The front of our indoor robot car slides along on a loose plastic ball, and this part holds that ball under the chassis. The ball is acetal, 9 mm in diameter. It must turn freely in every direction, push in by hand and stay in when the car is lifted.

Heights are from the chassis plate's underside. The plate is 3 mm acrylic with a laser-cut hole of 12.2 mm, open above and below. The ball's centre belongs on the hole's axis, 6.5 mm down. The floor is then 11 mm down, and the plate leans 3° nose down. Floor joints are up to 1 mm high and must pass underneath.

The ball pushes up with 0.66 N in normal running, and with 15 N when somebody presses on the battery's front edge. A learner fits the part from below, without tools or glue. We build 2,000 cars a year, so keep the tooling simple.

The ball has to snap past something, so the material must flex: polypropylene, injection moulded.

A 12 mm stem goes up through the plate. Three crush ribs make it 0.25 mm tight in the hole and take up the scatter of laser and mould. I estimate 20 N to push it home, to be tested. The upward load doesn't rely on them: a 14 mm collar bears on the plate's underside.

Below it, a 9.3 mm cup ends in a 45° cone, which touches the ball on a ring about 6.4 mm across. Two hooks, 2.6 mm wide, reach 0.25 mm inside the ball's radius. The cup wall is only 0.8 to 1 mm thick, so it springs oval as the ball passes.

Hooks usually need slides in the mould. Here a slot through the seat lets the core reach them from above, so two halves suffice.

The cup stops 8.5 mm down. With the lean, its front edge clears the floor by 2.2 mm.

The model, in CadQuery:

```python
"""Caster body. Moulded PP: a stem that is pushed into the plate, a collar that bears the load, and a cup with a cone seat, which springs oval as the ball passes its hooks."""

import math
import cadquery as cq

CASTER_HOLE = 12.2
ROOT_R = 0.4
DRAFT = 1
LEAD_IN = 0.4
CRUSH_RAMP = 1
CRUSH_R = 0.25
STEM_D, STEM_TIP_D, STEM_L, STEM_BORE = 12, 11.8, 9, 10
STEM_GRIP, STEM_RIBS, STEM_RIB_L = 0.25, 3, 2  # crush ribs take up the scatter of laser and mould: about 20 N pushes it home
COLLAR_D, COLLAR_T = 14, 1.2
CUP_D, CUP_MOUTH_D, CUP_L = 11.4, 11.1, 8.5
BALL_D, BALL_Z = 9, -6.5
CUP_BORE, SEAT_HOLE, SEAT_TOP, SEAT_PLAY = 9.3, 5.4, -1.9, 0.03
HOOK_GRIP, HOOK_W, HOOK_LAND, HOOK_RISE = 0.25, 2.6, 0.35, 0.7  # two hooks keep the ball, which snaps in with about 20 N
HOOK_CREST, HOOK_ROOT, HOOK_Z = BALL_D / 2 - HOOK_GRIP, CUP_BORE / 2 + 0.1, HOOK_LAND - CUP_L
SHUT_OFF = 3  # draft of the seat's slot, through which the hooks are moulded
SEAT_APEX = BALL_Z + (BALL_D / 2 + SEAT_PLAY) * math.sqrt(2)  # where the 45 degree seat meets the axis


def crush_rib(radius, length):
    """A round rib along z, which runs out in a ramp."""
    return (
        cq.Workplane("XZ")
        .polyline([(0, 0), (radius, 0), (radius, length - CRUSH_RAMP), (radius / 5, length), (0, length)])
        .close()
        .revolve(360, (0, 0, 0), (0, 1, 0))
    )


def hook_sector(profile):
    """What a profile sweeps about z, within the width of the caster's two hooks."""
    width = (
        cq.Workplane("XY", origin=(0, 0, -CUP_L))
        .rect(HOOK_W, 2 * COLLAR_D)
        .extrude(CUP_L, taper=-SHUT_OFF)
    )
    return cq.Workplane("XZ").polyline(profile).close().revolve(360, (0, 0, 0), (0, 1, 0)).intersect(width)


def seat_slot():
    """The room over the hooks, which runs up through the seat into the stem."""
    return hook_sector([(0, HOOK_Z), (HOOK_CREST, HOOK_Z), (HOOK_ROOT, HOOK_Z + HOOK_RISE), (HOOK_ROOT + 0.08, 0), (0, 0)])


slope, seat_edge = math.tan(math.radians(DRAFT)), (CUP_BORE / 2, SEAT_APEX - CUP_BORE / 2)
points = [
    (STEM_BORE / 2 + slope * STEM_L, STEM_L), (STEM_TIP_D / 2, STEM_L),
    (STEM_D / 2, 0), (COLLAR_D / 2, 0), (COLLAR_D / 2 - slope * COLLAR_T, -COLLAR_T),
    (CUP_D / 2, -COLLAR_T), (CUP_MOUTH_D / 2, -CUP_L), (CUP_BORE / 2 + slope * (seat_edge[1] + CUP_L), -CUP_L),
    seat_edge, (SEAT_HOLE / 2, SEAT_APEX - SEAT_HOLE / 2), (SEAT_HOLE / 2 + 0.02, SEAT_TOP),
    (STEM_BORE / 2 - 0.8, SEAT_TOP), (STEM_BORE / 2, 0),
]
section = cq.Sketch().polygon(points + points[:1])
inner_corners = ((CUP_D / 2, -COLLAR_T), (STEM_BORE / 2 - 0.8, SEAT_TOP), seat_edge)
for x, z in inner_corners:
    section = section.vertices(cq.selectors.NearestToPointSelector((x, z, 0))).fillet(ROOT_R).reset()
section = (
    section.vertices(cq.selectors.NearestToPointSelector((STEM_TIP_D / 2, STEM_L, 0)))
    .chamfer(LEAD_IN / 2)
    .reset()
)

hooks = hook_sector([(HOOK_CREST + 0.01, -CUP_L), (HOOK_ROOT + 0.2, -CUP_L), (HOOK_ROOT + 0.2, HOOK_Z + 2 * HOOK_RISE), (HOOK_CREST, HOOK_Z)])
rib = crush_rib(CRUSH_R, STEM_RIB_L).val()
ribs = (
    cq.Workplane("XY")
    .polarArray((CASTER_HOLE + STEM_GRIP) / 2 - CRUSH_R, 60, 360, STEM_RIBS)
    .eachpoint(lambda loc: rib.moved(loc))
)

result = (
    cq.Workplane("XZ")
    .placeSketch(section)
    .revolve(360, (0, 0, 0), (0, 1, 0))
    .union(hooks)
    .cut(seat_slot())
    .union(ribs)
)
```
